The little finger of a prosthetic hand ends in a metal core that needs a soft, grippy face on its palm side, while the metal stays visible on the back. Measured from the finger's last joint, the core starts at 5 mm on the back, slants to about 9 mm on the palm side so that the finger can fold, and ends at 31 mm; its width falls from about 11 to 8 mm, and its palm face rises from 7.2 mm above the joint near the root to 11.2 mm at the tip. A pocket 5.5 mm wide is open in that face from 13 to 28 mm. From 7.5 mm on, the visible back stands about 1 mm out from the core, and it runs on to about 33.5 mm. The pad meets cups, handles and skin all day, passes on 4.4 N in a grip and up to 50 N at worst, and must not peel off; 1,000 are needed a year.

Grip and skin contact call for silicone. I compression mould it, since the tool is simple and 1,000 pieces a year do not need a faster one.

The pad adds 1 mm at the sides and about 1.5 mm on the palm face, thin enough that a held object does not wobble. Toward the tip it thickens to about 3.7 mm, where the finger touches first, and brings the finger to 34 mm from the joint.

Peeling starts at edges, so I do not rely on the adhesive alone. A key 5.5 mm wide sinks into the core's pocket, up to 1.3 mm deep at the side walls and 2 mm in the middle of the domed face, and takes the sideways pull. At the root the pad closes into a band right round the core, from 5 to 7.5 mm on the back, so that there is no free edge next to the joint. Its rim is rounded by 0.6 mm. Along the back the pad ends flush with the visible metal.

The part in CadQuery (millimetres):

```python
"""Short finger pad."""

import math
import cadquery as cq

TIP_ROWS = [(4, 6.4, -3.9, 7.9), (12, 6.1, -2.3, 9.2), (19, 5.7, 0.5, 10.8), (28, 5, 5.7, 14.5)], (34, 12)
TIP_BASE, PAD_BAND, PAD_RIM = 5, 7.5, 0.6
TIP_POCKET_W, PAD_KEY = 5.5, 3.2  # the last one from the pad's face


def sin(angle):
    return math.sin(math.radians(angle))


def cos(angle):
    return math.cos(math.radians(angle))


def prism(points, width):
    """A polygon seen from the side, drawn out across the finger; a third number rounds that corner."""
    body = cq.Workplane("XZ", origin=(0, width / 2, 0)).polyline([p[:2] for p in points]).close().extrude(width)
    for p in points:
        if len(p) > 2:
            body = body.edges(cq.selectors.NearestToPointSelector((p[0], 0, p[1]))).fillet(p[2])
    return body


def section(row, count):
    """Two half ovals that meet at the widest line."""
    x, y0, y1, z0, z1, above, below, mid = row
    y, half, edges = (y0 + y1) / 2, (y1 - y0) / 2, []
    for high, power in ((z1 - mid, above), (z0 - mid, below)):
        turns = [k * 180 / 400 for k in range(401)]
        rise = [sin(t) ** (2 / power) if 0 < t < 180 else 0 for t in turns]
        fine = [(y + half * math.copysign(abs(cos(t)) ** (2 / power), cos(t)), mid + high * r) for t, r in zip(turns, rise)]
        run = [0]
        for a, b in zip(fine, fine[1:]):
            run.append(run[-1] + math.dist(a, b))
        inner, i = [], 0
        for k in range(1, count):
            s = run[-1] * k / count
            while run[i + 1] <= s:
                i += 1
            inner.append([a + (b - a) * (s - run[i]) / (run[i + 1] - run[i]) for a, b in zip(fine[i], fine[i + 1])])
        points = [cq.Vector(x, py, pz) for py, pz in [(y1, mid), *inner, (y0, mid)]]
        ways = [cq.Vector(0, 0, way * math.copysign(run[-1] / count, high)) for way in (1, -1)]
        edges.append(cq.Edge.makeSpline(points, tangents=ways, parameters=list(range(count + 1)), scale=False))
    return cq.Wire.assembleEdges(edges)


def even(rows, count):
    """Rows at even steps, on curves that pass through the given ones and never overshoot them."""
    steps = [math.hypot(b[0] - a[0], max(abs(v - u) for u, v in zip(a[1:5], b[1:5]))) for a, b in zip(rows, rows[1:])]
    rates = [[(v - u) / h for u, v in zip(a, b)] for a, b, h in zip(rows, rows[1:], steps)]
    slopes = [rates[0], *([2 * p * q / (p + q) if p * q > 0 else 0 for p, q in zip(a, b)] for a, b in zip(rates, rates[1:])), rates[-1]]
    out = []
    for i in range(count):
        s, k = i * sum(steps) / (count - 1), 0
        while k < len(steps) - 1 and s > steps[k]:
            s, k = s - steps[k], k + 1
        t, h = s / steps[k], steps[k]
        out.append([(1 + 2 * t) * (1 - t) ** 2 * a + t * (1 - t) ** 2 * h * p + t * t * (3 - 2 * t) * b + t * t * (t - 1) * h * q
                    for a, b, p, q in zip(rows[k], rows[k + 1], slopes[k], slopes[k + 1])])
    return out


def sculpt(rows, stations=16, count=8):
    return cq.Workplane(obj=cq.Solid.makeLoft([section(row, count) for row in even(rows, stations)]))


def digit_rows(rows, tip, fullness=2.3, widest=0.5):
    """Full rows from (x, half width, back, front), closed by a dome at the tip."""
    x, half, z0, z1 = rows[-1]
    for f in (0.93, 0.8, 0.62, 0.42, 0.25, 0.12):
        ahead = math.sqrt(1 - f * f)
        centre = (z0 + z1) / 2 * (1 - ahead) + tip[1] * ahead
        rows = [*rows, (x + (tip[0] - x) * ahead, half * f, centre - (z1 - z0) / 2 * f, centre + (z1 - z0) / 2 * f)]
    return [(r[0], -r[1], r[1], r[2], r[3], fullness, fullness, r[2] + widest * (r[3] - r[2])) for r in rows]


def tip_body(wall=0):
    """An outer segment with its pad, or what lies so far under the pad's sides; the pad's face is thicker."""
    rows, (x, z) = TIP_ROWS
    rows = [(r[0] - wall / 2, r[1] - wall, r[2] + wall, r[3] - 1.5 * wall) for r in rows]
    return sculpt(digit_rows(rows, (x - 1.6 * wall, z - 0.7 * wall), widest=0.42), stations=26)


def tip_core():
    """The metal under the pad, with a flat where the pad is thickest"""
    x, z = TIP_ROWS[1]
    block = cq.Workplane("XY", origin=(0, 0, -10)).box(x - 3, 20, z - 0.8 + 10, centered=(False, True, False))
    return tip_body(PAD_WALL).intersect(block)


def tip_back():
    """Where the metal shows, on the back beyond the pad's band."""
    rows, (x, z) = TIP_ROWS
    line = [(PAD_BAND, -0.2), *((r[0], r[2] + 0.3 * (r[3] - r[2])) for r in rows[1:]), (x + 1, z - 1.5)]
    return (
        cq.Workplane("XZ", origin=(0, 10, 0))
        .spline(line)
        .lineTo(x + 1, -10)
        .lineTo(PAD_BAND, -10)
        .close()
        .extrude(20)
    )


def tip_mouth():
    """Cuts the base square, and slants it on the palm side."""
    return prism([(-3, -8), (TIP_BASE, -8), (TIP_BASE, 1.7, 3), (TIP_BASE + 7, 12), (-3, 12)], 20)


PAD_WALL = 1


def tip_pocket():
    """The upper part of the outer segment's pocket, which takes the pad's key"""
    floor = [(x + (k == 0), front - PAD_KEY) for k, (x, _, _, front) in enumerate(TIP_ROWS[0][1:4])]
    floor = [(*floor[0], 0.8), floor[1], (*floor[2], 0.8)]
    return prism([*floor, (floor[-1][0], 30), (floor[0][0], 30)], TIP_POCKET_W)


pad = tip_body().cut(tip_mouth())
pad = (
    pad.edges()
    .filter(lambda e: e.geomType() != "LINE" and 0 <= e.Center().x <= 2 * PAD_BAND)
    .fillet(PAD_RIM)
)
pad = pad.cut(tip_back()).cut(tip_core().cut(tip_pocket()))

result = pad
```
